A crank, a link and a rocker swing each arm of a wafer polisher. This pin serves at both ends of the link. Sizes in mm, heights from the undersides of crank and rocker, which are level.
- Seat: a 5 mm hole from below, through 8 in the rocker but only 5.5 deep in the crank.
- In the crank the hole lies 4.2 from the centre of a round face 20 across.
- Link: its sintered bronze bush has a 6 bore and lies from -1 to -7. The link goes on from below once the pins are fitted, and must come off again.
- End play of the link: 0.5 at most.
- Blocked arm: 476 N across the pin, in the middle of the bush. Normal motion is 9 strokes a minute.
- Enclosed and dry, under a wet deck.
- Number needed: 480 a year.

I turn the pin from 303 stainless, which cuts freely and needs no plating that would change the fit in the bush. The journal is 5.96 mm for the 6 mm bore. The shank is 5.02 mm, knurled and pressed in 5 mm deep, so it stops short of the floor in the crank.

Between them a collar, 9 mm across and 0.9 mm thick, ends the pressing and keeps the link off the part above. On the crank it reaches 4.2 + 4.5 = 8.7 mm from the centre, inside the face's 10 mm. An E-clip in a groove of 4 mm diameter holds the link from below with 0.3 mm of end play, and pulls off for service.

The weakest place under load is the shank's root, 4 mm from the middle of the bush: 476 × 4 / 12.4 mm³ = 153 MPa, which 303 bears. The bush sees 476 / (6 × 6) = 13 MPa.

The model, in build123d:

```python
"""Link pin. Heights are over the bench: the undersides of crank and rocker, the brief's zero, lie at z = 158."""

from build123d import *

ROCKER_LOW = 158
LINK_BUSH = (6, 10, 6)
CLIP_Z, CLIP_GROOVE, PIN_SHANK = 150.1, (4, 0.75), (5, 5)


def section(*points):
    """Half section of a round piece: (radius, height), or (radius, height, rounding)."""
    with BuildSketch() as half:
        Polygon(*[point[:2] for point in points], align=None)
        for r, z, rounding in (point for point in points if len(point) == 3):
            fillet(half.vertices().sort_by_distance((r, z, 0))[0], rounding)
    return Plane.XZ * half.sketch


shank, journal, top = PIN_SHANK[0] / 2 + 0.012, LINK_BUSH[0] / 2 - 0.02, ROCKER_LOW + PIN_SHANK[1]
root, groove_top = CLIP_GROOVE[0] / 2, CLIP_Z + CLIP_GROOVE[1]
with BuildPart() as pin:  # the groove takes a DIN 6799 clip, size 4
    revolve(section((0, CLIP_Z - 1.5), (journal - 0.4, CLIP_Z - 1.5), (journal, CLIP_Z - 1.1), (journal, CLIP_Z), (root, CLIP_Z), (root, groove_top), (journal, groove_top),
                    (journal, ROCKER_LOW - 0.9), (4.5, ROCKER_LOW - 0.9), (4.5, ROCKER_LOW), (shank, ROCKER_LOW), (shank, top - 0.6), (shank - 0.3, top), (0, top)), Axis.Z)

result = pin.part
```
